This part holds a circuit breaker's spring-loaded cradle until a trip bar lets it go. Distances are from its pivot line, with heights toward the breaker's face. Two frame plates, from 11.5 to 12.7 mm either side of centre, offer 3.1 mm holes as pivots, and the case wall begins at 13.6 mm. The cradle is 2 mm thick and its nose catches at 5 mm height, pushing with 85 N toward the face and 60 N toward the trip bar. The bar blocks that motion with two fingers, each 2.6 mm wide at ±3.5 mm, whose upper edge is at 15.6 mm; turned down by 1 mm or more, they must let the part swing past. A light coil spring of 4 mm bore acts at 19.5 mm. We need 200,000 a year, good for 8,000 trips.

A flat stamping 1.5 mm thick does the whole job. It is case-hardened 16MnCr5, because the catch and the edge above the windows rub under load.

Ears 2.6 mm wide reach into the frame holes and rock there, so there is no separate pin. Shoulders 0.2 mm inside the frames keep the latch central.

The cradle's nose enters a notch 4 mm wide and bears on its end at 5 mm. The fingers bear at 14.6 mm, so the trip bar holds only (60 × 5 + 85 × 0.75)/14.6 = about 25 N.

Two windows, 4 mm wide and 6.6 mm high, end at 14.6 mm. The fingers overlap that edge by 1 mm; when they drop, they pass into the windows and the latch is free. The three webs beside the windows total 7.4 mm, and bend at about 60 MPa.

A half-sheared peg, 2.6 mm wide and 0.7 mm high, locates the spring without an extra part.

The part in FreeCAD (millimetres):

```python
"""Latch."""

import math

import FreeCAD as App
import Part
from FreeCAD import Vector

SIDES = (-1, 1)
LATCH = (-22.75, 26.5)
LATCH_T = 1.5
FRAME_X = 11.5
CATCH_Z = 31.5
PEG_Z = 46
PEG_D = 2.6
PEG_H = 0.7
SEAR_Z = 41.1


def outline(corners):
    """A face from its (x, z) corners; a third number rounds that corner."""
    points = [Vector(c[0], 0, c[1]) for c in corners]
    ends = []
    for i, b in enumerate(points):
        r = corners[i][2] if corners[i][2:] else 0
        to_a = (points[i - 1] - b).normalize()
        to_c = (points[(i + 1) % len(points)] - b).normalize()
        half = to_a.getAngle(to_c) / 2
        lead = r / math.tan(half)
        middle = b + (to_a + to_c).normalize() * (r / math.sin(half) - r)
        ends.append((r, b + to_a * lead, middle, b + to_c * lead))
    edges = []
    for (r, start, middle, end), following in zip(ends, ends[1:] + ends[:1]):
        if r:
            edges.append(Part.Arc(start, middle, end).toShape())
        edges.append(Part.makeLine(end, following[1]))
    return Part.Face(Part.Wire(edges))


def both_halves(corners):
    return corners + [(-x, *rest) for x, *rest in reversed(corners) if x]


def along(face, y0, y1):
    """Extrudes an (x, z) outline from y0 to y1."""
    return face.translated(Vector(0, y0, 0)).extrude(Vector(0, y1 - y0, 0))


def peg(y):
    return Part.makeCylinder(PEG_D / 2, PEG_H, Vector(0, y, PEG_Z - LATCH[1]), Vector(0, -1, 0))


LATCH_OUTLINE = both_halves([(2, CATCH_Z - LATCH[1], 0.5), (2, -3, 0.8), (FRAME_X - 0.2, -3, 0.8), (FRAME_X - 0.2, -1.3), (FRAME_X + 1.4, -1.3, 0.3), (FRAME_X + 1.4, 1.3, 0.3),
                             (FRAME_X - 0.2, 1.3), (FRAME_X - 0.2, 4, 1), (7.7, 9, 2), (7.7, 17.5, 2), (3.5, 23, 1.5)])
LATCH_WINDOWS = [[(s * 3.5 + x, z, 0.5) for x, z in both_halves([(2, 8), (2, SEAR_Z - LATCH[1])])] for s in SIDES]

latch = along(outline(LATCH_OUTLINE), -LATCH_T / 2, LATCH_T / 2)
for window in LATCH_WINDOWS:
    latch = latch.cut(along(outline(window), -LATCH_T / 2, LATCH_T / 2))
# half-sheared spring peg
latch = latch.fuse(peg(-LATCH_T / 2)).cut(peg(LATCH_T / 2))

result = latch.removeSplitter()
Part.show(result)
```
